- Last stage of a telescopic arm that pulls totes from a shelf. It carries the gripping finger at its front; the left arm has a mirror image.
- Datum: floor under the robot's drive axle, arm drawn in; x outward, y back, z up.
- It hangs on two rail blocks with faces at x 201: M3 threads at y 525 ±10 and 720 ±10, z 480 ±12.5.
- On the same face: finger holder (M4 at y 68, z 562 and 582) and belt clamp (M4 at y 662.5 ±22, z 525 ±12).
- Inside, a cross bar to the other arm: M5 at y 618, z 502 and 540.
- A cable chain's end lies under z 596: M3 at x 226.5, y 678 and 691.
- Totes pass inside, out to x 192. A cover closes above z 608.
- Load: 112 N forward on the finger, 300 at peak, at x 130, y 53.
- 200 a year.

The finger's load acts 69 inside this plate, so each pull bends the arm sideways with 7.7 N m over the 472 ahead of the first rail block. A flat strip, 155 high and 4 thick, would bow 15 mm. Folding its top edge outward by 36 raises the stiffness about 40 times, and the bow falls to 0.4 mm. The same flange takes the cable chain's end on its underside.

One bend makes the part: 5052-H32, which folds without cracking, laser-cut and then drilled in a jig. The plate's inner face is at x 197, so a tote that lies well off centre still passes with 5 to spare. Only low button heads may stand on that side. The cross bar's M5 screws find their thread in clinch nuts.

The part in build123d (millimetres):

```python
"""Right tip section."""

import math
from build123d import *

RAIL_15 = dict(w=15, h=10, waist=12.6, pitch=40, screw=3, hole=3.5, head=6, sink=4.5, height=16, gap=4, width=32, length=42, steel=26.7, along=20, across=25, deep=4)
SLIDE_Z = 480
SLIDE_BLOCK_Y = (525, 720)
MIDDLE_X = 217
TIP_T, TIP_Y, TIP_Z = 4, (60, 750), (445, 600)
TIP_OUT = MIDDLE_X - RAIL_15["height"]
TIP_X = TIP_OUT - TIP_T
DOUBLER_Z = 525
GRIP_SCREW = (12, 22)
TIP_CLAMP_Y = 662.5
GRIP_SCREWS = [(i * GRIP_SCREW[0], j * GRIP_SCREW[1]) for i in (-1, 1) for j in (-1, 1)]
ARM_CHAIN_X = 226.5
ARM_CHAIN_ENDS = (260, 700)
ARM_CHAIN_TAB = (9, 22)
PUSHER_Y = 594
PUSHER_SCREWS = [(PUSHER_Y + 24, z) for z in (502, 540)]
FINGER_Z = 572
KNUCKLE_OUT = 236
KNUCKLE_SCREWS = [(68, FINGER_Z + z) for z in (-10, 10)]
CLEAR = {3: 3.4, 4: 4.5, 5: 5.5, 6: 6.6, 8: 9, 10: 11, 12: 13.5}
CLINCH = {4: 5.4, 5: 6.4, 6: 8.7}  # holes for clinch nuts, which give thin sheet its threads
UP = (0, 0, 1)
LEFT = (-1, 0, 0)
SIDES = (1, -1)
UNDER = (Align.CENTER, Align.CENTER, Align.MAX)
CUT = Mode.SUBTRACT


def outline(corners):
    """A face through corners (x, y), or (x, y, radius) where one is rounded."""
    stops = []
    for before, here, after in zip(corners[-1:] + corners[:-1], corners, corners[1:] + corners[:1]):
        at = Vector(here[:2])
        if len(here) < 3 or not here[2]:
            stops.append([at])
            continue
        a, b = (Vector(before[:2]) - at).normalized(), (Vector(after[:2]) - at).normalized()
        half = math.acos(a.dot(b)) / 2
        leg = here[2] / math.tan(half)
        stops.append([at + a * leg, at + (a + b).normalized() * (here[2] / math.sin(half) - here[2]), at + b * leg])
    edges = []
    for here, after in zip(stops, stops[1:] + stops[:1]):
        if len(here) == 3:
            edges.append(Edge.make_three_point_arc(*here))
        if (after[0] - here[-1]).length > 1e-6:
            edges.append(Edge.make_line(here[-1], after[0]))
    face = Face(Wire(edges))
    return face if face.normal_at().Z > 0 else -face


def prism(face, plane, start, end, mode=Mode.ADD):
    """Extrudes a face, or a list of corners, from start to end along the plane's normal."""
    face = outline(face) if isinstance(face, list) else face
    extrude(plane.offset(start) * face, amount=end - start, dir=plane.z_dir, mode=mode)


def fold(line, t, plane, start, end, r=None):
    """Bent sheet: one of its faces runs along line, the metal lies to the left, bends have the inner radius r."""
    r, points, near, far = r or t, [Vector(p) for p in line], [], []
    ways = [(b - a).normalized() for a, b in zip(points, points[1:])]
    for at, a, b in zip(points, ways[:1] + ways, ways + ways[-1:]):
        turn, across = a.cross(b).Z, at + Vector(-a.Y - b.Y, a.X + b.X) * (t / (1 + a.dot(b)))
        radii = (0, 0) if abs(turn) < 1e-9 else (r + t, r) if turn > 0 else (r, r + t)
        near.append((at.X, at.Y, radii[0]))
        far.append((across.X, across.Y, radii[1]))
    prism(near + far[::-1], plane, start, end)


def facing(way, points):
    """Places whose z axis points along way."""
    return [Plane(p, z_dir=way).location for p in points]


def holes(way, points, d, depth):
    """Holes that start at points, in a face that looks along way."""
    with Locations(*facing(way, points)):
        Cylinder(d / 2, depth, align=UNDER, mode=CUT)


END_VIEW = Plane.XZ  # (x, z), extruded along -y


def block_holes(rail, at=0):
    """(along, across) of a guide block's four threads."""
    return [(at + i * rail["along"] / 2, j * rail["across"] / 2) for i in SIDES for j in SIDES]


SLIDE_BLOCK_SCREWS = [(y, SLIDE_Z + z) for at in SLIDE_BLOCK_Y for y, z in block_holes(RAIL_15, at)]


def grip_screws(y, z):
    return [(y + v, z + u) for u, v in GRIP_SCREWS]


(front, back), (low, high) = TIP_Y, TIP_Z
with BuildPart() as section:
    fold([(KNUCKLE_OUT - 3, high), (TIP_X, high), (TIP_X, low)], TIP_T, END_VIEW, -back, -front)
    for points, d in ((SLIDE_BLOCK_SCREWS, CLEAR[3]), (grip_screws(TIP_CLAMP_Y, DOUBLER_Z) + KNUCKLE_SCREWS, CLEAR[4]), (PUSHER_SCREWS, CLINCH[5])):
        holes(LEFT, [(TIP_X, y, z) for y, z in points], d, TIP_T)
    holes(UP, [(ARM_CHAIN_X, ARM_CHAIN_ENDS[1] - y, high) for y in ARM_CHAIN_TAB], CLEAR[3], TIP_T)

result = section.part
```
